- Job: ties the front and middle legs on the left side of a wood router's welded bed, and carries the machine's electrical connector box.
- Legs: 180 mm square steel tubes with 15 mm corner radii and 1555 mm between their facing sides. The stretcher's outer face lies in line with theirs.
- Datum: middle of the length, middle of the outer face; y runs to the rear.
- Connector box: 4.5 kg, stands out 253 mm with its sockets. Its fixing strip is 26 mm high, with holes for M6 at y = 247.5 and 667.5, both at mid height.
- An earth stud is welded to the outer face at y = 192.5, 25 mm below the middle.
- Load: when the gantry brakes, up to 2.8 kN along the bed on this side; assume that the stretcher takes it all.
- Dusty, dry hall. 150 a year.

The job is a strut with a flat place for a box, so I saw it from S235 box tube, which welds straight to the legs.

The section is 100 x 100 x 6. Braking stresses it by only 2780 N / 2160 mm² = 1.3 MPa, so strength doesn't set the wall; the threads do. Six millimetres gives an M6 screw six full turns without a nut inside a tube that nobody can reach once it is welded in. With 12 mm corners the outer face keeps a flat 76 high, which takes the 26 mm strip and the earth stud.

The length is the gap between the legs, 1555, with square cuts. The legs' rounded corners leave the outer wall 3 to 15 mm short of them, so each end is welded along its other three sides. That gives at least 220 mm of weld; with a 4 mm throat it carries 2780 N / (220 x 4) mm² = 3.2 MPa on average.

The two holes go through the outer wall only. They are drilled and tapped before welding, while the tube is still easy to handle. Both lie in this one tube, so the box still fits if the legs pull a little.

The model, in CadQuery:

```python
"""Box stretcher. The origin is the middle of the tube, so the outer face is at x = -50; y runs to the rear, z up."""

import cadquery as cq


def pm(size, middle=0):
    return (middle - size, middle + size)


def row(count, pitch, middle=0):
    return [middle + (k - (count - 1) / 2) * pitch for k in range(count)]


def mid(span):
    return (span[0] + span[1]) / 2


def long(span):
    return span[1] - span[0]


BED_Y = (-130, 3520)
LEG = (180, 180, 8, 15)
STRETCHER = (100, 100, 6, 12)
LEG_PITCH = (long(BED_Y) - LEG[1]) / 2
BAY_YS = row(2, LEG_PITCH, mid(BED_Y))
BASE_BOX_Y = 1285
BASE_BOX_LUG = 210


def box_tube(section, length):
    w, h, wall, r = section
    bore = cq.Workplane("XY").box(h - 2 * wall, length, w - 2 * wall).edges("|Y").fillet(r - wall)
    return cq.Workplane("XY").box(h, length, w).edges("|Y").fillet(r).cut(bore)


screw_ys = [y - BAY_YS[0] for y in pm(BASE_BOX_LUG, BASE_BOX_Y)]

screw_holes = (
    cq.Workplane("YZ", origin=(-STRETCHER[1] / 2, 0, 0))
    .pushPoints([(y, 0) for y in screw_ys])
    .circle(6 / 2)
    .extrude(STRETCHER[2])
)

result = box_tube(STRETCHER, LEG_PITCH - LEG[1]).cut(screw_holes)
```
